The robot's radio aerial needs a clear view all round, so it goes on top of the rear guard rail. Design what holds it there.

The rail is a horizontal steel tube, 40 mm in diameter; its axis is the datum. The aerial is a puck, 40 mm across and 16 high, with an M10 stud that reaches 12 mm below it. Its axis must stand 42 mm inward of the datum, so that its lead drops clear of the tube. A nut 5 mm high and 16 across flats goes on from below.

The puck must sit on a flat face over its whole width. Reckon with 100 N on it from a branch or a hand. Rain, sun, mud; 40 a year.

A small bracket plate laid across the top of the tube puts the aerial level, with nothing of the rail beside or above it. It is laser-cut from 4 mm S235, welded to the tube and powder coated with the rail.

With 4 mm of plate and 5 mm of nut, the 12 mm stud still shows 3 mm of thread.

The outer end is round, with a radius of 21 mm, so it backs the whole puck with 1 mm to spare. Its hole is 11 mm. From there straight sides narrow to 30 mm at the root, which runs 6 mm past the tube's crown and leaves an edge to weld on both sides.

At the crown the plate is 31.5 mm wide. 100 N at 42 mm give 4.2 N m, or 50 MPa.

CAD program (build123d, mm):

```python
"""Antenna tab. Lies across the top of a rail's tube, at +y; its hole is the origin."""

import math
from build123d import *

CLEAR = {3: 3.4, 4: 4.5, 5: 5.5, 6: 6.6, 8: 9, 10: 11, 12: 13.5}  # ISO 273 clearance holes
DECK_RIM_T = 4
ANTENNA_D = 40
ANTENNA_STUD = 10
ANTENNA_IN = 42


def drill(plane, points, d, depth=None):
    with Locations(plane), Locations(*points):
        Hole(d / 2, depth)


def eyed(eye, radius, corners):
    """A lug: straight sides from the corners, tangent to a round end."""

    def touch(corner, side):
        away = Vector(corner) - Vector(eye)
        return Vector(eye) + away.normalized().rotate(Axis.Z, side * math.degrees(math.acos(radius / away.length))) * radius

    first, last = touch(corners[0], -1), touch(corners[-1], 1)
    with BuildSketch() as outline:
        with BuildLine():
            sides = Polyline(first, *corners, last)
            TangentArc(last, first, tangent=sides % 1)
        make_face()
    return outline.sketch


with BuildPart() as tab:
    extrude(eyed((0, 0), ANTENNA_D / 2 + 1, [(x, ANTENNA_IN + 6) for x in (ANTENNA_D / 2 - 5, 5 - ANTENNA_D / 2)]), amount=DECK_RIM_T, dir=(0, 0, 1))
    drill(Plane.XY, [(0, 0)], CLEAR[ANTENNA_STUD])

result = tab.part
```
